- A swinging rod beside one calf, which keeps a weak leg from falling outward on a pedal trainer.
- Datum: its pivot axis; lengths run along the rod.
- Hinge: a pivot 10 mm across. Between the base's 24.6 mm square face and the washer, 17 mm are free for the rod.
- A 4 mm stop pin, 12 mm long, sits 8.7 mm above the pivot and stands out 4 mm toward the base.
- Padding: a bought foam sleeve, 150 mm long, for 22 mm bar. Its closed end comes 290 mm from the pivot, and the tip should be soft.
- Load: 30 N sideways at 215 mm.
- Only washer friction holds it up, so it should be light at the far end.
- 300 a year.

At first sight this is a tube. But the 22 mm that the foam grips must shrink to 17 mm at the hinge, and flats 2.5 mm deep would cut through a thin tube. So I turn it from solid 6061 bar and bore out the far end.

- **Hollow:** 19 mm across and 140 mm deep. It removes about 107 g where the weight pulls hardest on the friction. The 1.5 mm wall sees about 7 MPa at the bore's foot.
- **Length:** it ends 250 mm from the pivot, so the last 40 mm of padding are foam alone.
- **Flats:** 17 mm apart and 36 mm long, longer than the base's 24.6 mm face is across its corners (34.8 mm at most), so the rod turns freely on it.
- **Holes:** the pivot's is reamed to 10.03 mm to turn without rattle; the pin's is 0.02 mm under size for a press fit.

The tail runs 40 mm below the pivot. The rod is tumbled and anodised.

CAD program (build123d, mm):

```python
"""Calf rod."""

import math
from collections import namedtuple
from build123d import *

DOWEL_D = 4
ROD_PIVOT = (10, 25)
ROD_D = 22
ROD_ENDS = (-40, 250)
ROD_SEAM_Z = -34
ROD_FLATS = 17
ROD_FLAT_LENGTH = 36
ROD_HOLLOW = (19, 140)
ROD_PIN_R = 8.7
COARSE = {2.5: 0.45, 3: 0.5, 4: 0.7, 5: 0.8, 6: 1, 8: 1.25, 10: 1.5}
Y = Vector(0, 1, 0)
Z = Vector(0, 0, 1)
UP = (Align.CENTER, Align.CENTER, Align.MIN)
SIDES = (-1, 1)


def tan(angle):
    return math.tan(math.radians(angle))


def facing(at, z, x=None):
    return Plane(origin=at, z_dir=z, x_dir=x).location


def stepped(start, *steps):
    """(r, z) points of a stepped skin or bore, from (diameter, up to z) pairs."""
    points = []
    for d, to in steps:
        points += [(d / 2, start), (d / 2, to)]
        start = to
    return points


def turned(outside, inside=None, edge=0.5):
    """The half section of a turned piece, with its square outer corners chamfered."""
    ring = outside + (inside[::-1] if inside else [(0, outside[-1][1]), (0, outside[0][1])])
    points = []
    for before, (r, z), after in zip(ring[-1:] + ring, ring, ring[1:] + ring[:1]):
        a, b = Vector(*before) - Vector(r, z), Vector(*after) - Vector(r, z)
        if r and edge and abs(a.dot(b)) < 1e-9 and a.cross(b).Z < 0 and min(a.length, b.length) > 2 * edge:
            points += [(r + v.X, z + v.Y) for v in (a.normalized() * edge, b.normalized() * edge)]
        else:
            points.append((r, z))
    return points


def half_section(points):
    return Face(Wire.make_polygon([(r, 0, z) for r, z in points]))


def rounded(width, height, radius, at=(0, 0)):
    with BuildSketch() as rectangle:
        with Locations(at):
            RectangleRounded(width, height, radius)
    return rectangle.sketch


Bore = namedtuple("Bore", "at along d depth kind sink pitch", defaults=("drilled", 0, 0))


def pitch_of(bore):
    return bore.pitch or COARSE[bore.d]


def drill(bores):
    """Cuts the holes in the piece that is being built."""
    for bore in bores:
        with Locations(facing(bore.at, bore.along)):
            Cylinder(bore.d / 2, bore.depth, align=UP, mode=Mode.SUBTRACT)
            if bore.sink:
                Cone(bore.sink / 2, 0, bore.sink / 2, align=UP, mode=Mode.SUBTRACT)
            if bore.kind in ("pointed", "blind"):
                pitch = pitch_of(bore) if bore.kind == "blind" else 0
                core, deep = (bore.d - pitch) / 2, bore.depth + 3 * pitch
                Cylinder(core, deep, align=UP, mode=Mode.SUBTRACT)
                with Locations((0, 0, deep)):
                    Cone(core, 0, core / tan(59), align=UP, mode=Mode.SUBTRACT)


CALF_ROD_SECTION = turned(stepped(ROD_ENDS[0], (ROD_D, ROD_SEAM_Z), (ROD_D - 1, ROD_SEAM_Z + 0.8), (ROD_D, ROD_ENDS[1])), edge=0.8)
ROD_HOLLOW_BORE = Bore((0, 0, ROD_ENDS[1]), -Z, *ROD_HOLLOW, "pointed")
CALF_ROD_BORES = [Bore((0, ROD_FLATS / 2, z), -Y, d, ROD_FLATS, "reamed") for z, d in ((0, ROD_PIVOT[0] + 0.03), (ROD_PIN_R, DOWEL_D - 0.02))]


def rod_flat(side):
    return facing((0, side * ROD_FLATS / 2, 0), side * Y, Z) * rounded(ROD_FLAT_LENGTH, 2 * ROD_D, 8)


with BuildPart() as piece:
    revolve(half_section(CALF_ROD_SECTION), Axis.Z)
    for side in SIDES:
        extrude(rod_flat(side), ROD_D / 2, mode=Mode.SUBTRACT)
    drill([ROD_HOLLOW_BORE, *CALF_ROD_BORES])

result = piece.part
```
